A ball bearing on a 3,000 rpm input shaft needs holding in its carrier. Two joints of each robot arm have this arrangement, so plan for 800 a year.

Datum: the carrier's flat outer face and the shaft axis. The bearing's outer ring, 24 mm across, lies flush with that face. Inside it, the inner ring and a shaft clip 18.5 mm across turn with the shaft. The carrier has three M3 threads on a 40 mm circle, at 0°, 120° and 240°. Two grease plugs with 7.6 mm heads lie at 26 mm radius, at 90° and 270°; they must come out with the bearing still held. A pulley hub up to 28 mm across turns 3 mm above the face. Thrust on the bearing reaches about 130 N either way. The space is dry, under a cover.

The pulley hub leaves 3 mm, so a flat plate is the obvious form: 1.5 mm DC01, cut by laser, tumbled and zinc plated. It clears the hub by 1.5 mm.

The 21 mm bore passes the turning clip with 1.25 mm to spare all round and still covers 1.5 mm of the bearing's outer ring. The outside is 49 mm, enough for the three screws on their 40 mm circle. Two 10 mm circles bite into the rim at the grease plugs, so these come out without loosening the plate.

Each screw carries 130/3 = 43 N, about 8.75 mm from the middle of the strip that bears on the ring. Over a strip 15 mm wide that bends the plate with 380 N mm, or 68 MPa, which mild sheet bears.

CAD program (build123d, mm):

```python
"""Bearing retainer."""

import math
from build123d import *

SHEET_T = 1.5
X, Y, Z = Vector(1, 0, 0), Vector(0, 1, 0), Vector(0, 0, 1)
ORIGIN = Vector(0, 0, 0)
CUT = Mode.SUBTRACT
CLEAR = {2.5: 2.9, 3: 3.4, 4: 4.5, 5: 5.5, 6: 6.6, 8: 9}


def sin(a):
    return math.sin(math.radians(a))


def cos(a):
    return math.cos(math.radians(a))


def polar(r, a, axis=Z):
    """A step of r square to the axis: from x toward y about z, from x toward z about y, from y toward z about x."""
    u, v = (X, Y) if abs(axis.Z) > 0.5 else (X, Z) if abs(axis.Y) > 0.5 else (Y, Z)
    return u * (r * cos(a)) + v * (r * sin(a))


def circle_of(centre, axis, pcd, count, start=0):
    return [Vector(centre) + polar(pcd / 2, start + 360 * k / count, axis) for k in range(count)]


RETAINER_PCD = 40
GREASE_PORTS = circle_of(ORIGIN, Z, 52, 2, 90)


def holes(spots, d):
    """Round holes in the sketch that is being built."""
    with Locations(*[(x, y) for x, y, *_ in spots]):
        Circle(d / 2, mode=CUT)


with BuildPart() as part:
    with BuildSketch():
        Circle(RETAINER_PCD / 2 + 4.5)
        Circle(21 / 2, mode=CUT)
        holes(circle_of(ORIGIN, Z, RETAINER_PCD, 3), CLEAR[3])
        holes(GREASE_PORTS, 10)
    extrude(amount=SHEET_T)

result = part.part
```
